A tracked carrier's road wheel needs a fixed stub axle on the steel side frame. Take the frame plate's outer face as datum: the plate is 12 mm thick behind it, with its back flat against the hull, and a second, 4 mm plate stands with its outer face 50 mm out. Both get holes to suit the axle. The wheel runs on a sealed double-row bearing, 30 x 60 x 37 mm, centred 128 mm out, whose inner ring must be clamped. A guard stands 198 mm out. Worst load is 6.2 kN at the bearing's middle, when one side of the carrier rides over an edge on a single wheel. It lives in mud and water, and we need 400 a year.

The axle is a cantilever from the outer plate, so the section there sets its size. 6.2 kN × 78 mm = 484 N m, which on 42 mm diameter gives 67 MPa and leaves room for shocks. S355 carries that and welds without fuss; the shape is all round, so it is turned from bar.

The root steps down to 36 mm and enters the frame plate by 7 mm. The 42 mm shoulder sets it square on the datum face, and the 5 mm left behind the root is room for weld, which must end flush with the plate's back. A second weld, round the 42 mm at the outer plate, takes up the play in that hole, so the axle is held where the sum has it.

Outboard, the 30 mm seat is 36 mm long, 1 mm less than the bearing, so the nut presses on the ring and not on the axle. The nut's thread is M25 x 1.5, with a 3 mm wide relief turned to 22.6 mm at its inner end so the thread runs out cleanly. The end stands 159.5 mm from the datum, well inside the guard.

CAD program (CadQuery, mm):

```python
"""Wheel axle."""

import cadquery as cq

HULL_X = 440
TRACK_X = 580
FRAME_T = 12
FRAME_X = HULL_X + FRAME_T
HUB_BEARING = (30, 60, 37)
AXLE_D = 42
AXLE_ROOT = 36
AXLE_THREAD = (25, 1.5)
AXLE_RELIEF = (AXLE_THREAD[0] - 2.4, HUB_BEARING[2] / 2 - 1, HUB_BEARING[2] / 2 + 2)  # diameter, from, to


def axle(root, shoulder):
    """z = 0 at the bearing's middle, 128 mm out from the frame plate's outer face, and z points outward; root and shoulder are the frame plate's back and outer face, measured from the carrier's middle."""
    seat, d, m = HUB_BEARING[2] / 2, HUB_BEARING[0], AXLE_THREAD[0]
    root, shoulder = root - TRACK_X + 5, shoulder - TRACK_X
    relief_d, relief_from, relief_to = AXLE_RELIEF
    return (
        cq.Workplane("XY", origin=(0, 0, root))
        .circle(AXLE_ROOT / 2)
        .extrude(shoulder - root)
        .faces("<Z").edges().chamfer(1)
        .faces(">Z").workplane()
        .circle(AXLE_D / 2)
        .extrude(-seat - shoulder)
        .faces(">Z").edges().chamfer(0.5)
        .faces(">Z").workplane()
        .circle(d / 2)
        .extrude(relief_from + seat)
        .faces(">Z").edges().chamfer(0.5)
        .faces(">Z").workplane()
        .circle(relief_d / 2)
        .extrude(relief_to - relief_from)
        .faces(">Z").workplane()
        .circle(m / 2)
        .extrude(seat + 13 - relief_to)
        .faces(">Z").edges().chamfer(1.2)
    )


root = HULL_X
shoulder = FRAME_X

result = axle(root, shoulder)
```
